- Front skin of a drone's canopy: sheds rain and lets upward-looking sensors see out.
- Datum: centre of the canopy's ellipsoid, half axes 221 (x, toward the tail), 146 (y) and 123 (z, up), in mm. The skin follows it from the nose to a seam at x = -84, where the rear skin stops 0.4 short of the seam. The hem is at z = 19.
- A frame and a hem ring are bonded to the inside, so that face must be accurate.
- The frame has sensor wells 34 across at (-130, ±68) and one 30 square, corner radius 3.5, at (-148, 0). Its screw wells, 14.5 across, stand through the skin at (-96, ±88).
- Sun, rain and 10 m/s flight; no structural load.
- 150 pieces a year.

This is a thin, doubly curved skin with almost no load, needed 150 times a year. Vacuum forming needs one simple tool, where an injection mould would cost far more. ASA is chosen because it stands sunlight without paint.

The sheet is drawn over a raised tool, so the inside, where frame and ring are bonded, is the accurate face. The skin is 1.3 mm thick. The hem lies 19 mm above the ellipsoid's widest line, so the wall leans in by about 10° or more everywhere and comes off the tool.

The edge stops 0.4 mm short of the seam, which leaves an even 0.8 mm gap to the rear skin. The openings are routed straight down: two of 34 mm, one 30 mm square and two of 15 mm. The last two fit round the 14.5 mm screw wells with 0.25 mm a side, and so locate the skin on its frame.

The model, in CadQuery:

```python
"""Nose cowl."""

import math
import cadquery as cq


def polar(radius, angles):
    return [(radius * math.cos(math.radians(a)), radius * math.sin(math.radians(a))) for a in angles]


BELLY_Z = 355
RIM_H = 63
DOME, DOME_Z, SKIN = (221, 146, 123), 400, 1.3
HEM_H = BELLY_Z + RIM_H + 1 - DOME_Z
SEAM_X, SEAM_GAP = -84, 0.8
PORT_X = -130
PORT_Y = 68
PORT_D = 34
FINDER_X = -148
FINDER_W = 30
FINDER_R = 3.5
PORTS = [(PORT_X, s * PORT_Y) for s in (1, -1)]
WELL_Y = 88
WELL_PLUG_D = 15
FRONT_WELL_X = -96
FRONT_WELLS = [(FRONT_WELL_X, s * WELL_Y) for s in (1, -1)]


def oval(x, a, b):
    """An ellipse as one smooth closed curve, for lofts."""
    points = [(u * a, v * b) for u, v in polar(1, range(0, 360, 15))]
    return (
        cq.Workplane("YZ", origin=(x, 0, 0))
        .spline(points, periodic=True, parameters=list(range(len(points) + 1)), makeWire=True)
        .val()
    )


def dome(inset=0):
    """The canopy's egg, solid."""
    a, b, c = (half - inset for half in DOME)
    ovals = [oval(a * along, b * across, c * across) for across, along in polar(1, range(-85, 86, 10))]
    return cq.Workplane(obj=cq.Solid.makeLoft(ovals))


def canopy_shell():
    """Formed over a raised tool: its inside, to which ring and frame are bonded, is the exact face."""
    # the part above the hem and ahead of the seam
    nose = cq.Workplane("XY", origin=(SEAM_X - SEAM_GAP / 2 - DOME[0], 0, HEM_H)).box(
        DOME[0], 2 * DOME[1], DOME[2], centered=(False, True, False)
    )
    return dome().intersect(nose).cut(dome(SKIN))


ports = cq.Workplane("XY").pushPoints(PORTS).circle(PORT_D / 2).extrude(DOME[2])
finder = (
    cq.Workplane("XY")
    .center(FINDER_X, 0)
    .rect(FINDER_W, FINDER_W)
    .extrude(DOME[2])
    .edges("|Z")
    .fillet(FINDER_R)
)
wells = cq.Workplane("XY").pushPoints(FRONT_WELLS).circle(WELL_PLUG_D / 2).extrude(DOME[2])

result = canopy_shell().cut(ports).cut(finder).cut(wells)
```
